Two windows in the flank of a robot's iron lower arm have to be covered, and opened again when a cable clip inside needs a fitter.

Positions are y across and z along the arm from its lower axis, in mm:
- Windows: 40 × 52 at y 0, z 272, and 50 × 60 at y −8, z 468.
- The flank has a flat machined land and is 134 wide.
- M6 threads in an 8 mm wall at y/z −46/243, 47/243, 47/482 and −46/516.
- Two other openings, which stay free, begin at z 554: 46 × 56 at y −8, z 582, and 24 × 48 at y 41, z 580, both with fully round ends.
- A fixed guard passes 40 mm off the land as the arm swings.
- A fitter may lean on the cover: 500 N in the middle.
- Warm, oily foundry air; painted like the arm.
- Quantity: 400 a year.

A shallow shell is much stiffer than a flat plate of the same weight, and someone will lean on this one. I make it as a sand casting in A356: the pattern is simple, and 400 a year would not repay a metal die.

The shell stands 18 mm off the land, well inside the 40 mm. Its roof is 4 mm thick and its outer edges are rounded. It is 118 mm wide and reaches from z 205 to 544, which covers both windows and stops 19 mm short of the free openings. The upper edge slopes.

At each screw the shell is recessed to a 6 mm floor, open to the side. The M6 heads then sit 6 mm below the roof, and a driver reaches them straight on. The seat is milled flat after casting.

Two slots of 12 × 38 mm and two 6 mm holes go through the roof.

CAD program (build123d, mm):

```python
"""Arm cover. y and z are the arm's, from its lower axis; the land is at x = 167, and the cover stands off it toward -x."""

import math
from functools import cache
from typing import NamedTuple
from build123d import *

GROUND = Location()
STOCK = 3  # on cast faces that are machined
DRAFT = 1.5
G_EIGHTH = 9.728  # pipe thread G1/8
PITCH = {3: 0.5, 4: 0.7, 5: 0.8, 6: 1, 8: 1.25, 10: 1.5, 12: 1.75, 16: 2, 20: 1.5, 25: 1.5, G_EIGHTH: 0.907}
CLEAR = {3: 3.4, 4: 4.5, 5: 5.5, 6: 6.6, 8: 9, 10: 11, 12: 13.5, 16: 17.5}
CAP_HEAD = {3: (5.5, 2.5), 4: (7, 3), 5: (8.5, 4), 6: (10, 5), 8: (13, 6), 10: (16, 8), 12: (18, 10), 16: (24, 14)}  # ISO 4762: head, key


def on_x(x, y=0, z=0, way=1):
    return Plane((x, y, z), x_dir=(0, way, 0), z_dir=(way, 0, 0))


def grid(a, b, x=0, y=0):
    return [(x + i * a / 2, y + j * b / 2) for i, j in ((1, 1), (-1, 1), (-1, -1), (1, -1))]


class Bolts(NamedTuple):
    """A set of screws. face is the tapped piece's face and looks at the heads; grip is what they clamp."""

    face: Plane
    spots: list
    m: int
    length: float
    grip: float
    through: float = 0  # wall, where the thread runs right through
    button: bool = False

    @property
    def thread(self):
        return self.through or math.ceil(self.length - self.grip + 1.5 * PITCH[self.m])

    @property
    def drilled(self):
        return self.through or self.thread + math.ceil(1.6 * PITCH[self.m])

    @property
    def heads(self):
        return self.face.offset(self.grip)

    def places(self, frame=GROUND):
        return [frame * self.heads.location * Pos(*spot) for spot in self.spots]


ARM_WALL = 7
COVER_X, COVER_H, COVER_WALL, COVER_FLOOR, COVER_NOTCH = 167, 18, 4, 6, 24
COVER_OUTLINE = [(-58, 205, 16), (60, 205, 16), (60, 512, 12), (-58, 548, 12)]
COVER_SLOTS, COVER_SLOT, COVER_HOLES, COVER_HOLE = [(8, 474), (9, 277)], (12, 38), [(-9, 442), (-11, 310)], 6
COVER_BOLTS = Bolts(on_x(COVER_X, way=-1), [(46, 243), (-47, 243), (-47, 482), (46, 516)], 6, 14, COVER_FLOOR, ARM_WALL + 1)


def corners(points):
    """Each corner (x, y) or (x, y, radius) as its arc's start, middle and end; a sharp corner as its point."""
    out = []
    for before, at, after in zip([points[-1], *points], points, [*points[1:], points[0]]):
        p = Vector(*at[:2])
        if len(at) < 3:
            out.append([p])
            continue
        a, b = (Vector(*before[:2]) - p).normalized(), (Vector(*after[:2]) - p).normalized()
        half = math.radians(a.get_angle(b)) / 2
        leg = at[2] / math.tan(half)
        out.append([p + a * leg, p + (a + b).normalized() * (at[2] / math.sin(half) - at[2]), p + b * leg])
    return out


def outline(points):
    """A face in the XY plane from its corners."""
    if sum(p[0] * q[1] - q[0] * p[1] for p, q in zip(points, [*points[1:], points[0]])) < 0:
        points = points[::-1]
    bends, edges = corners(points), []
    for bend, following in zip(bends, [*bends[1:], bends[0]]):
        if len(bend) == 3:
            edges.append(Edge.make_three_point_arc(*bend))
        if (following[0] - bend[-1]).length > 1e-6:
            edges.append(Edge.make_line(bend[-1], following[0]))
    return Face(Wire(edges))


def oblong(w, h, r=0, x=0, y=0):
    return outline([(*p, r) if r else p for p in grid(w, h, x, y)])


def inset(face, by):
    return Face(face.outer_wire().offset_2d(-by))


def prism(face, plane, start, end, mode=Mode.ADD, taper=0):
    """Extrudes a face on a plane from one height to another."""
    if not taper:
        return extrude(plane.offset(start) * face, abs(end - start), dir=plane.z_dir * math.copysign(1, end - start), mode=mode)
    body = Solid.extrude_taper(face, (0, 0, abs(end - start)), taper)
    return add(plane.offset(start) * (body if end > start else body.mirror(Plane.XY)), mode=mode)


def drafted(face, plane, low, high, edge=0, mode=Mode.ADD, draft=DRAFT):
    """A pattern's body: widest on the plane, with draft and rounded edges toward both ends."""
    with BuildPart(mode=Mode.PRIVATE) as body:
        for end in (low, high):
            if end:
                prism(face, plane, 0, end, taper=draft)
        if edge:
            ends = body.faces().filter_by(Axis(plane.origin, plane.z_dir))
            fillet([e for f in ends if abs(plane.to_local_coords(f.center()).Z) > 1e-3 for e in f.edges()], edge)
    return add(body.part, mode=mode)


def turned(profile, plane=Plane.XY, mode=Mode.ADD):
    """Revolves the corners (radius, height) about the plane's normal."""
    return revolve(Plane(plane.origin, plane.x_dir, -plane.y_dir) * outline(profile), Axis(plane.origin, plane.z_dir), mode=mode)


def faced(face, plane, height=3 * STOCK):
    """Takes the stock off a seat."""
    prism(face, plane, 0, height, Mode.SUBTRACT)


def pattern_cut(profile, places):
    with BuildPart(mode=Mode.PRIVATE) as tool:
        turned(profile)
    add([place * tool.part for place in places], mode=Mode.SUBTRACT)


def holes(plane, where, d, depth, frames=(GROUND,)):
    pattern_cut([(0, -depth), (d / 2, -depth), (d / 2, 1e-3), (0, 1e-3)], [f * plane.location * Pos(*s) for f in frames for s in where])


def cleared(bolts, frames=(GROUND,), sunk=0, counterbore=0):
    """Clearance holes in what the screws clamp, counterbored for sunk mm above their heads' seats."""
    r, wide = CLEAR[bolts.m] / 2, (counterbore or CAP_HEAD[bolts.m][0] + 1) / 2
    top = [(wide, bolts.grip), (wide, bolts.grip + sunk), (0, bolts.grip + sunk)] if sunk else [(0, bolts.grip)]
    pattern_cut([(0, 0), (r, 0), (r, bolts.grip), *top], [f * bolts.face.location * Pos(*s) for f in frames for s in bolts.spots])


COVER_LAND = oblong(140, 360, 0, 0, 376)
COVER_NOTCHES = [(-u, z) for u, z in COVER_BOLTS.spots]


def notch(y, z, wall=0):
    """The recess round a screw of the arm's cover, open to the side."""
    return oblong(COVER_NOTCH + 24 + 2 * wall, COVER_NOTCH + 2 * wall, COVER_NOTCH / 2 + wall, y + math.copysign(12, y), z)


COVER_PARTING = on_x(COVER_X + STOCK)


@cache
def arm_cover_skin():
    with BuildPart() as skin:
        drafted(outline(COVER_OUTLINE), COVER_PARTING, -COVER_H - STOCK, 0, 7)
    return skin.part


@cache
def arm_cover_room():
    with BuildPart() as room:
        drafted(inset(outline(COVER_OUTLINE), COVER_WALL + 0.5), COVER_PARTING, COVER_WALL - COVER_H - STOCK, 0, 3)
        for y, z in COVER_NOTCHES:
            prism(notch(y, z, COVER_WALL + 1), Plane.YZ, COVER_X - COVER_H, COVER_X + STOCK + 1, Mode.SUBTRACT, DRAFT)
    return room.part


@cache
def make_arm_cover():
    with BuildPart() as cover:
        add(arm_cover_skin())
        add(arm_cover_room(), mode=Mode.SUBTRACT)
        faced(COVER_LAND, on_x(COVER_X))
        for y, z in COVER_NOTCHES:
            prism(notch(y, z), Plane.YZ, COVER_X - COVER_H - 1, COVER_X - COVER_FLOOR, Mode.SUBTRACT)
        for y, z in COVER_SLOTS:
            prism(oblong(*COVER_SLOT, COVER_SLOT[0] / 2, y, z), Plane.YZ, COVER_X - COVER_H, COVER_X, Mode.SUBTRACT)
        holes(on_x(COVER_X), COVER_HOLES, COVER_HOLE, COVER_H + 1)
        cleared(COVER_BOLTS)
    return cover.part


result = make_arm_cover()
```
